A mains motor hangs in the cast head of a bench drill, and this part carries it. Datum: motor axis, x = y = 0; x points to the column.

- Motor: 0.58 kg, 52 mm across, ventilated through its end face. It has a centring boss, 14 mm across and 1.5 mm high, and M4 threads at y ±16.
- Head: four flat bare posts with M4 threads at x −32 and 39.5, y ±26.
- The motor must shift 3 mm either way along x to set the belt, then stay there against a pull of 36 N.
- At both ends of that travel, clear a nut 9.3 mm across at x −49, y 0, and a 27 mm sleeve at x 50, y 0.
- Room across y: 65 mm.
- The motor's case is earthed through this part, so every contact must conduct.
- 8,000 a year.

A flat sheet does all of this. I use 1.5 mm galvanised steel: the zinc conducts, and toothed washers under the screws bite through any film, so the motor is earthed through the posts. The thickness equals the height of the motor's boss, which centres in a 14.2 mm hole.

Four slots, 4.4 mm wide with 6 mm between their end centres, give the 3 mm of travel either way. They lie along x, so the motor can't swing as it is moved, and the screws clamp it by friction.

The plate is 88.5 × 63 mm. A notch 36 mm wide, cut back to x = 31, clears the sleeve by about 2.5 mm with the motor fully back. Four 9 mm holes leave the motor's end face open to air.

At this volume it is pierced and blanked in one stroke of a compound die, so slots and centre hole keep their places. The slots stay 3.3 mm from the edges, over twice the thickness, so the strips between don't tear or bulge.

CAD program (FreeCAD, mm):

```python
"""Motor plate."""

import FreeCAD as App
import Part
from FreeCAD import Vector

POST_XS = (68, 139.5)
POST_Y = 26
MOTOR_X = 100
MOTOR_SCREW_Y = 16
PLATE_T = 1.5
PLATE_SLOT_W = 4.4
TAKE_UP = 3


def both_sides(half):
    """A closed outline from its half on +y."""
    return [*half, *[(x, -y) for x, y in reversed(half) if y], half[0]]


def slot(x, y):
    """A slot along x through the plate, centred on (x, y)."""
    r = PLATE_SLOT_W / 2
    left, right = x - TAKE_UP, x + TAKE_UP
    outline = [
        Part.LineSegment(Vector(left, y - r, 0), Vector(right, y - r, 0)),
        Part.Arc(Vector(right, y - r, 0), Vector(right + r, y, 0), Vector(right, y + r, 0)),
        Part.LineSegment(Vector(right, y + r, 0), Vector(left, y + r, 0)),
        Part.Arc(Vector(left, y + r, 0), Vector(left - r, y, 0), Vector(left, y - r, 0)),
    ]
    wire = Part.Wire([curve.toShape() for curve in outline])
    return Part.Face(wire).extrude(Vector(0, 0, PLATE_T))


PLATE_SLOTS = [(x - MOTOR_X, y) for x in POST_XS for y in (-POST_Y, POST_Y)]
MOTOR_SCREWS = [(0, -MOTOR_SCREW_Y), (0, MOTOR_SCREW_Y)]
PLATE_HOLES = [((0, 0), 14.2), *[(at, 4.5) for at in MOTOR_SCREWS], *[((x, y), 9) for x in (-16, 16) for y in (-12, 12)]]
PLATE_OUTLINE = both_sides([(PLATE_SLOTS[0][0] - 8.5, 31.5), (PLATE_SLOTS[-1][0] + 8.5, 31.5), (PLATE_SLOTS[-1][0] + 8.5, 18), (31, 18)])

outline = Part.makePolygon([Vector(x, y, 0) for x, y in PLATE_OUTLINE])
plate = Part.Face(outline).extrude(Vector(0, 0, PLATE_T))
plate = plate.makeFillet(3, [e for e in plate.Edges if e.BoundBox.ZLength > PLATE_T / 2])

cutters = [Part.makeCylinder(d / 2, PLATE_T, Vector(x, y, 0)) for (x, y), d in PLATE_HOLES]
cutters += [slot(x, y) for x, y in PLATE_SLOTS]
plate = plate.cut(cutters)

result = plate
Part.show(result)
```
